- Holds a servo motor behind a cycloidal gearbox and closes the gearbox's grease space.
- All distances run from the rear face of the gearbox flange toward the motor.
- Gearbox: flange 238 diameter with 24 holes for M10 on a 222 circle, whose screws also clamp this piece. An 8 mm dowel on that circle, midway between two holes, stands 8 proud. The case's 202 tail reaches 34 and carries an O-ring.
- Motor: flange face at 64, 130 square; spigot 110 by 6; four M8 on a 145 circle. It weighs about 15 kg and gives 30 N m peak.
- The pinion's 40 mm hub starts at 57 and turns at 1,500 rpm.
- Grease must go in with the motor fitted.
- A cover leaves 136 mm radius free.
- Yearly need: 200.

The piece is a stepped cup, wide at the gearbox and narrow at the motor. Turned from solid, it would start as a 23 kg steel disc and end near 9 kg. At 200 a year a sand casting pays for its pattern, and ductile iron takes threads and clamping well. Only the turned faces, bores and holes need a machine.

The rim is 240 across, which leaves 3.5 mm outside the 11 mm screw holes. The 202 bore is 37 deep, 3 beyond the case's tail, and gives the O-ring its wall. An 8.2 mm hole, 10 deep, takes the dowel.

Toward the motor a 180 neck gives the screw heads their room on the rim. It holds the 110 spigot seat, an O-ring groove round it, and a 55 by 8 seat for a lip seal on the pinion's hub. The M8 holes stop 7 mm short of the grease. The grease inlet lies 77 from the axis, just outside the motor's flat side.

The model, in CadQuery:

```python
"""Tilt adapter. Here z = 0 is the front face of the gearbox flange, so its rear face, the brief's datum, is at z = -20, and the motor lies toward -z."""

import math
import cadquery as cq

PITCH = {3: 0.5, 5: 0.8, 6: 1, 8: 1.25, 10: 1.5, 12: 1.75, 16: 2}
CLEAR = {5: 5.5, 6: 6.6, 8: 9, 10: 11, 12: 13.5, 16: 17.5}
LEAD_IN = 1
TILT = dict(case_d=202, pcd=222, screws=24)
CASE_FLANGE_T = 20
RING_DEPTH = 1.9
RING_W = 3.3
MOTOR_PCD = 145
MOTOR_SPIGOT_D, MOTOR_SPIGOT_H = 110, 6
ADAPTER_FLOOR, ADAPTER_BACK, MOTOR_Z, ADAPTER_NECK_D, ADAPTER_RIM = -57, -66, -84, 180, 9
CLOCK_D, CLOCK_DEPTH = 8.2, 10
SEAL_D = 55
SEAL_W = 8
SEAL_THROAT = 46
SEAL_Z = MOTOR_Z + MOTOR_SPIGOT_H + 1
MOTOR_TAP, MOTOR_DRILL = 16, 20
GREASE_IN = (-77, 0)


def polar(radius, angle):
    return radius * math.cos(math.radians(angle)), radius * math.sin(math.radians(angle))


def circle_of(pcd, count, start=0):
    return [polar(pcd / 2, start + 360 * i / count) for i in range(count)]


def case_holes(drive):
    return circle_of(drive["pcd"], drive["screws"], 180 / drive["screws"])


def case_dowel(drive):
    return drive["pcd"] / 2, 0


MOTOR_HOLES = circle_of(MOTOR_PCD, 4, 45)


def chamfered(corners):
    """The points of an outline; a corner with a third number is broken by that much."""
    points = []
    for before, corner, after in zip([corners[-1], *corners], corners, [*corners[1:], corners[0]]):
        if len(corner) == 2:
            points.append(corner)
            continue
        for other in (before, after):
            share = corner[2] / math.dist(corner[:2], other[:2])
            points.append(tuple(c + (o - c) * share for c, o in zip(corner[:2], other[:2])))
    return points


def adapter_section(drive):
    case_r = drive["case_d"] / 2
    rim_r = drive["pcd"] / 2 + ADAPTER_RIM
    return [
        (SEAL_THROAT / 2, SEAL_Z + SEAL_W), (SEAL_D / 2, SEAL_Z + SEAL_W), (SEAL_D / 2, SEAL_Z, LEAD_IN),
        (MOTOR_SPIGOT_D / 2, SEAL_Z), (MOTOR_SPIGOT_D / 2, MOTOR_Z + RING_DEPTH, 0.5),
        (MOTOR_SPIGOT_D / 2 + RING_W, MOTOR_Z + RING_DEPTH), (MOTOR_SPIGOT_D / 2 + RING_W, MOTOR_Z),
        (ADAPTER_NECK_D / 2, MOTOR_Z, LEAD_IN), (ADAPTER_NECK_D / 2, ADAPTER_BACK),
        (rim_r, ADAPTER_BACK, LEAD_IN), (rim_r, -CASE_FLANGE_T, LEAD_IN),
        (case_r, -CASE_FLANGE_T, LEAD_IN), (case_r, ADAPTER_FLOOR), (SEAL_THROAT / 2, ADAPTER_FLOOR, LEAD_IN),
    ]


drive = TILT

body = (
    cq.Workplane("XZ")
    .polyline(chamfered(adapter_section(drive)))
    .close()
    .revolve(360, (0, 0, 0), (0, 1, 0))
)
body = (
    body.copyWorkplane(cq.Workplane("XY"))
    .pushPoints(case_holes(drive))
    .hole(CLEAR[10])
    .pushPoints([GREASE_IN])
    .hole(8)
)
body = (
    body.copyWorkplane(cq.Workplane("XY", origin=(0, 0, -CASE_FLANGE_T)))
    .pushPoints([case_dowel(drive)])
    .hole(CLOCK_D, CLOCK_DEPTH)
)

# Tapped holes for the motor, from below
motor_face = cq.Workplane("XY", origin=(0, 0, MOTOR_Z))
taps = motor_face.pushPoints(MOTOR_HOLES).circle(8 / 2).extrude(MOTOR_TAP)
drills = motor_face.pushPoints(MOTOR_HOLES).circle((8 - PITCH[8]) / 2).extrude(MOTOR_DRILL)

result = body.cut(taps).cut(drills)
```
